This part joins a measuring eyepiece to a microscope tube. The user turns the eyepiece a quarter turn between two readings, so it must turn smoothly, without wobble, and stay put while fingers work its drums. There is no clamp.

The origin is on the optical axis at the eyepiece body's rear face, which meets the tube's end; z points to the eye, x right, y up.
- Tube: bore Ø23.2 mm, 25 mm deep.
- Body: rear wall 6 mm thick with a Ø18 mm hole. The joint is permanent, and its angle is set at assembly.
- Stop: a fixed 3 mm screw points inward from -y at z = -11 mm, its tip 10.4 mm from the axis. It must end the turn at 0° and at 90° clockwise, as the eye sees it, and keep the eyepiece from pulling out.
- The light needs a round opening of 12 mm, which also limits the field.

Make 120 a year for dry indoor use.

Wobble would shift the reading, so the barrel is Ø23.18 over a length of 22, with only 0.02 of play in the tube. Brass turns cleanly to that size and slides well.

Friction comes from two O-rings of 1.5 cord, 14 apart, in grooves of Ø20.8. The space left for them is (23.2 - 20.8)/2 = 1.2, a squeeze of 20%. Being far apart, they also centre the barrel.

The stop groove lies between the rings. It is two straight slots 3.1 wide, milled at right angles, so no rotary axis is needed. Their floors lie 7.2 from the axis and meet in a corner 10.18 out, just inside the screw's tip at 10.4. A wall of 1.2 remains to the bore. The slots' closed ends stop the turn.

A spigot Ø17.97 x 5.5 enters the body with 0.03 of play for retaining compound, which lets the angle be set before it cures. The 12 bore is the field stop.

CAD program (build123d, mm):

```python
"""Eyepiece barrel."""

from build123d import *

X, Y, Z = Vector(1, 0, 0), Vector(0, 1, 0), Vector(0, 0, 1)
CUT = Mode.SUBTRACT
BONDED = 0.03  # the play of a round seat that takes retaining compound
LEAD_IN = 0.5


def toward(at, way, x=None):
    """A place whose z axis points along way."""
    return Plane(origin=at, x_dir=x, z_dir=way).location


def outline(points, plane=Plane.XY):
    """A sketch through (u, v) or (u, v, corner radius)."""
    with BuildSketch(plane) as sketch:
        Polygon(*[p[:2] for p in points], align=None)
        for u, v, r in [p for p in points if len(p) == 3]:
            fillet(sketch.vertices().sort_by_distance((u, v, 0))[0], r)
    return sketch.sketch


def turn(points, mode=Mode.ADD):
    """A closed (diameter, z) profile revolved about z."""
    add(revolve(outline([(d / 2, z) for d, z in points], Plane.XZ), Axis.Z, mode=Mode.PRIVATE), mode=mode)


def steps(start, *lands, hole=0, mode=Mode.ADD):
    """A stepped shaft or bore along z from start, each land (diameter, z of its end)."""
    points, z = [(hole, start)], start
    for d, end in lands:
        points += [(d, z), (d, end)]
        z = end
    turn(points + [(hole, z)], mode)


def lead_in(builder, *ends, size=LEAD_IN):
    """Chamfers the outer rim of a turned piece's low (0) or high (-1) end."""
    chamfer([builder.edges().filter_by(GeomType.CIRCLE).group_by(Axis.Z)[end].sort_by(SortBy.RADIUS)[-1] for end in ends], size)


EYE_BORE = 23.2
BARREL_L = 22
FRICTION_GROOVE_D, FRICTION_W, FRICTION_BACK = 20.8, 2, (4, 18)  # two O-rings centre the eyepiece and hold it against a finger on its drums
BARREL_PLAY = 0.02
EYE_STOP_BACK = 11
EYE_STOP_D = 3
EYE_GROOVE_W = 3.1
EYE_GROOVE_FLOOR = 7.2
EYE_GROOVES_ON = [toward(side * EYE_GROOVE_FLOOR - Z * EYE_STOP_BACK + run * (EYE_GROOVE_W - EYE_STOP_D) / 2, side, run) for side, run in ((-Y, X), (X, -Y))]
FIELD_D = 12
BARREL_SEAT_D = 18

with BuildPart() as barrel:
    steps(-BARREL_L, (EYE_BORE - BARREL_PLAY, 0), (BARREL_SEAT_D - BONDED, 5.5), hole=FIELD_D)  # its bore is the field stop
    for back in FRICTION_BACK:
        steps(-back - FRICTION_W / 2, (EYE_BORE, FRICTION_W / 2 - back), hole=FRICTION_GROOVE_D, mode=CUT)
    lead_in(barrel, 0, -1)
    for leg in EYE_GROOVES_ON:
        with BuildSketch(Plane(leg)), Locations((EYE_BORE / 4, 0)):
            SlotCenterToCenter(EYE_BORE / 2, EYE_GROOVE_W)
        extrude(amount=EYE_BORE / 2, mode=CUT)

result = barrel.part
```
